This gear drives a servo's output, so it carries the highest tooth load of the train. It turns free on a fixed Ø1.5 mm pin. Datum: its underside, on the axis; mm, heights upward.

- Driven by a 7-tooth pinion: module 0.4, 25°, shift 0.35, tip Ø3.8, 6.6 away, from −0.15 to 2.95. Ratio 3.714:1, with 0.04 backlash to be taken from this wheel.
- Drives a 17-tooth wheel: module 0.6, 25°, shift −0.165, tip Ø11.14, 7.25 away, from 2.85 to 7.0. Ratio 2.429:1; backlash already taken there.
- Below, another gear's end face, Ø3.28, lies at −0.05. It turns the same way but faster, and its end may carry a moulding stub up to 0.4 high round the pin.
- Above, the pin's seat begins at 7.05. Fixed walls stand 5.6 from the axis.

At stall 37 mN m comes in and 124 goes out. Damp and greased; 200,000 a year.

At stall the small gear pushes with 124 mN m / 2.1 mm = 59 N. Over the 4.1 mm of face it shares with its mate, that suggests a root stress of about 75 MPa. Damp unfilled nylon bears about 45 and glass-filled about 110, so the piece is PA6-GF30, moulded with wheel and pinion in one. It should stand a stall, but the margin has to be tested.

The ratios give 26 and 7 teeth. The wheel is 2.7 mm thick and ends 0.15 mm under the output wheel. The pinion runs up to 6.95 mm, 0.1 mm short of the seat. With 0.8 mm between bore and tooth roots, the hub fills well even with glass.

The bore has 0.03 mm of play. At its lower end a recess 0.4 mm deep clears the stub on the gear below, so the two faces can meet flat.

The model, in build123d:

```python
"""Third wheel. Wheel and pinion in one moulding."""

import math
from typing import NamedTuple
from build123d import *

class Teeth(NamedTuple):
    """Involute spur teeth, formed in the mould."""

    module: float
    pressure_angle: float
    count: int
    shift: float
    tip_r: float
    root_r: float
    backlash: float = 0.0


def involute(angle):
    return math.tan(angle) - angle


def mesh(module, pressure_angle, counts, centres, shift, tips, clearance):
    """A pinion with this shift, and the wheel that runs with it at these centres."""
    pressure = math.radians(pressure_angle)
    working = math.acos(module * sum(counts) / 2 * math.cos(pressure) / centres)
    both_shifts = sum(counts) * (involute(working) - involute(pressure)) / (2 * math.tan(pressure))
    return (
        Teeth(module, pressure_angle, counts[0], shift, tips[0], centres - tips[1] - clearance),
        Teeth(module, pressure_angle, counts[1], both_shifts - shift, tips[1], centres - tips[0] - clearance, BACKLASH),
    )


BACKLASH = 0.04
SHORT_PIN_CENTRES = 6.6
OUTPUT_CENTRES = 7.25
PINION_2, WHEEL_3 = mesh(0.4, 25, (7, 26), SHORT_PIN_CENTRES, shift=0.35, tips=(1.9, 5.45), clearance=0.07)
PINION_3, OUTPUT_WHEEL = mesh(0.6, 25, (7, 17), OUTPUT_CENTRES, shift=0.25, tips=(2.81, 5.57), clearance=0.1)
LEAD_IN = 0.3
SEAT_MOUTH_H = 0.2
GAP = 0.15
GATE_RELIEF = 0.4
LONG_PIN_D = 1.5
PIN_PLAY = 0.03
WHEEL_1_LEVEL = -1.5
WHEEL_1_T = 0.9
WHEEL_2_LEVEL = WHEEL_1_LEVEL + WHEEL_1_T + GAP
WHEEL_2_T = 2.35
WHEEL_3_LEVEL, WHEEL_3_T = WHEEL_2_LEVEL + WHEEL_2_T + GAP, 2.7
PINION_3_TOP = 9.0
ON_FLOOR = (Align.CENTER, Align.CENTER, Align.MIN)


def polar(radius, angle):
    return Vector(radius * math.cos(angle), radius * math.sin(angle))


def all_round(edges, count):
    """The face inside one tooth's edges, repeated round the axis."""
    with BuildSketch() as outline:
        make_face([edge.rotate(Axis.Z, 360 * k / count) for k in range(count) for edge in edges])
    return outline.sketch


def gear_outline(teeth):
    """The first tooth points to +x; each root is one arc, tangent to both flanks."""
    pressure = math.radians(teeth.pressure_angle)
    pitch_r, half_pitch = teeth.module * teeth.count / 2, math.pi / teeth.count
    base_r = pitch_r * math.cos(pressure)
    thickness = teeth.module * (math.pi / 2 + 2 * teeth.shift * math.tan(pressure)) - teeth.backlash

    def half_tooth(radius):
        return thickness / (2 * pitch_r) + involute(pressure) - involute(math.acos(min(base_r / radius, 1)))

    def root_arc(centre_r):
        """For an arc about this point of the gap: its radius, and where it meets the flank, which is radial inside the base circle."""
        gap = half_pitch - half_tooth(base_r)
        if centre_r * math.cos(gap) <= base_r:
            return centre_r * math.sin(gap), centre_r * math.cos(gap)
        radius = base_r * (half_pitch - half_tooth(centre_r))
        return radius, math.hypot(base_r, math.sqrt(centre_r**2 - base_r**2) - radius)

    centre_r = teeth.root_r
    for _ in range(40):
        centre_r = teeth.root_r + root_arc(centre_r)[0]
    foot_r = root_arc(centre_r)[1]
    start_r = max(base_r, foot_r)
    radii = [start_r + (teeth.tip_r - start_r) * part for part in (0, 0.1, 0.3, 0.6, 1)]
    foot = half_tooth(start_r)
    rising, falling = ([polar(r, side * half_tooth(r)) for r in radii] for side in (-1, 1))
    with BuildLine() as tooth:
        for side, flank in ((-1, rising), (1, falling)):
            Spline(*flank)
            if foot_r < base_r:
                Line(polar(foot_r, side * foot), flank[0])
        ThreePointArc(rising[-1], polar(teeth.tip_r, 0), falling[-1])
        ThreePointArc(polar(foot_r, foot), polar(teeth.root_r, half_pitch), polar(foot_r, 2 * half_pitch - foot))
    return all_round(tooth.edges(), teeth.count)


def gear_bore(diameter, mouth, top, lead_in=LEAD_IN):
    """A bore with a lead-in at its lower end."""
    with BuildPart() as bore:
        with Locations((0, 0, mouth)):
            Cylinder(diameter / 2, top - mouth, align=ON_FLOOR)
            Cone(diameter / 2 + lead_in, diameter / 2, min(lead_in, SEAT_MOUTH_H), align=ON_FLOOR)
    return bore.part


height = PINION_3_TOP - WHEEL_3_LEVEL
with BuildPart() as gear:
    extrude(gear_outline(WHEEL_3), WHEEL_3_T)
    extrude(gear_outline(PINION_3), height)
    Cylinder((LONG_PIN_D + PIN_PLAY) / 2 + LEAD_IN, GATE_RELIEF, align=ON_FLOOR, mode=Mode.SUBTRACT)
    add(gear_bore(LONG_PIN_D + PIN_PLAY, GATE_RELIEF, height), mode=Mode.SUBTRACT)

result = gear.part
```
